On a small rotary fixture, a round aluminium face plate must turn with a stepper's shaft, and this part joins the two. The shaft is 8 mm in diameter, with a flat 3.5 mm from its axis, and stands 11 mm out of the fixture's stand. The plate is 8 mm thick with a 19 mm bore, and its back lies level with the shaft's end. The motor gives 0.6 N m in use and 1.2 N m at its peak, in both directions. Fitters must be able to take plate and joint off the shaft together, from above, with one key. Indoor use, 400 a year.

The plate never has to leave this part, only the shaft, so one joint can be permanent and the other a screw. A spigot 0.04 mm larger than the plate's bore is pressed in. At a friction of 0.12 it holds about 0.12 x 85 MPa x π x 19² x 7 / 2 = 40 N m, far above the motor's peak.

Behind the plate a 26 mm collar, 10 mm long, gives the plate a shoulder to seat square against and leaves 1 mm to the stand. The shaft's 8 mm bore is 12 mm deep, so the shaft's end never bottoms. An M4 set screw in the middle of the collar bears on the flat, with 9 mm of wall for its thread. Stainless 303 keeps that thread sound through repeated removal, turns easily and needs no coating that would spoil the fits. The shaft's seat is bored with the spigot held in a collet, so the plate runs true.

The part in CadQuery (millimetres):

```python
"""Fixture hub."""

import cadquery as cq

SHAFT_D = 8
DISC_T = 8
HUB_SPIGOT, HUB_D, HUB_L = 19, 26, 10

HUB_FIT, HUB_DEEP = HUB_SPIGOT + 0.04, HUB_L + 2
HUB_PROFILE = [
    (0, -HUB_L),
    (HUB_D / 2 - 0.5, -HUB_L),
    (HUB_D / 2, 0.5 - HUB_L),
    (HUB_D / 2, 0),
    (HUB_FIT / 2, 0),
    (HUB_FIT / 2, DISC_T - 0.5),
    (HUB_FIT / 2 - 0.5, DISC_T),
    (0, DISC_T),
]

shaft_bore = cq.Workplane("XY", origin=(0, 0, -HUB_L)).circle(SHAFT_D / 2).extrude(HUB_DEEP)
screw_hole = cq.Workplane("XZ", origin=(0, 0, -HUB_L / 2)).circle(4 / 2).extrude(-HUB_D / 2)

hub = (
    cq.Workplane("XZ")
    .polyline(HUB_PROFILE)
    .close()
    .revolve(360, (0, 0, 0), (0, 1, 0))
    .cut(shaft_bore)
    .cut(screw_hole)
)

result = hub
```
